Two folding blades of a drone's propeller turn on pivots held at both ends. A carrier holds the lower ends; this part holds the upper ones. Datum: rotor axis, at the top of the carrier's centre block.

- Centre block: 44 mm in x, 46.4 mm in y. Four M5 screws pass through at x ±13.5, y ±13.5.
- Pivots: 10 mm shoulders at y ±46, reaching 5 mm above the datum, with an M8 thread and nut beyond.
- Slide washers 26 mm across lie under this part, around each pivot, and must be fully covered.
- Each blade pulls outward with 6 kN at 2,600 rpm, half of it here.
- Must be light and balanced.
- Outdoors, 400 a year.

Each pivot pulls outward with 3 kN here, in the plane of the part. A flat plate carries that best. I laser-cut it from 6 mm 7075.

The thickness follows from the pivot. Its shoulder reaches 5 mm up, so 1 mm of plate stands above it and the nut presses on the plate, which lets it set the blade's drag. Bearing pressure is 3,000 N / (10 × 5 mm) = 60 MPa.

The outline is 44 mm wide over the centre block and narrows toward ends at y ±60. Across a pivot hole it leaves about 137 mm² of metal, or 22 MPa. Nine millimetres remain beyond the hole, and the rounded ends just cover the washers.

The pivot holes are reamed and the screw holes drilled in one jig, because a laser-cut hole isn't true enough for a close shoulder. An 18 mm hole lies in the centre. The shape is symmetrical, so it balances. Once its holes are made, the plate is anodised, because bare 7075 pits outdoors.

The part in CadQuery (millimetres):

```python
"""Cap plate."""

import cadquery as cq

CLEAR = {3: 3.4, 4: 4.5, 5: 5.5, 6: 6.6, 8: 9.0}
SIDES = (1, -1)
CORNERS = ((1, 1), (-1, 1), (-1, -1), (1, -1))
PIVOT_AT = 46
PIVOT_D = 10
PROP_SCREW_AT = 13.5
YOKE_W = 44
YOKE_END_R = 14
CAP_PLATE_T = 6
CAP_PLATE_HOLE = 18
ROOT_R = 22
ROOT_PLAY = 0.8


def corners_of(x, y):
    return [(a * x, b * y) for a, b in CORNERS]


PROP_SCREWS = corners_of(PROP_SCREW_AT, PROP_SCREW_AT)
PIVOTS = [(0, s * PIVOT_AT) for s in SIDES]
YOKE_BLOCK = PIVOT_AT - ROOT_R - ROOT_PLAY


def yoke_outline():
    return [
        p
        for a, b in CORNERS
        for p in [
            (a * YOKE_W / 2, b * (YOKE_BLOCK + 3)),
            (a * (YOKE_END_R - 1.5), b * (PIVOT_AT + YOKE_END_R)),
        ][::a * b]
    ]


cap = (
    cq.Workplane("XY")
    .polyline(yoke_outline())
    .close()
    .extrude(CAP_PLATE_T)
    .edges("|Z and (>X or <X)")
    .fillet(6)
    .edges("|Z and (>Y or <Y)")
    .fillet(YOKE_END_R)
    .faces(">Z")
    .workplane(origin=(0, 0, 0))
    .pushPoints(PIVOTS)
    .hole(PIVOT_D)
    .pushPoints(PROP_SCREWS)
    .hole(CLEAR[5])
    .pushPoints([(0, 0)])
    .hole(CAP_PLATE_HOLE)
)

result = cap
```
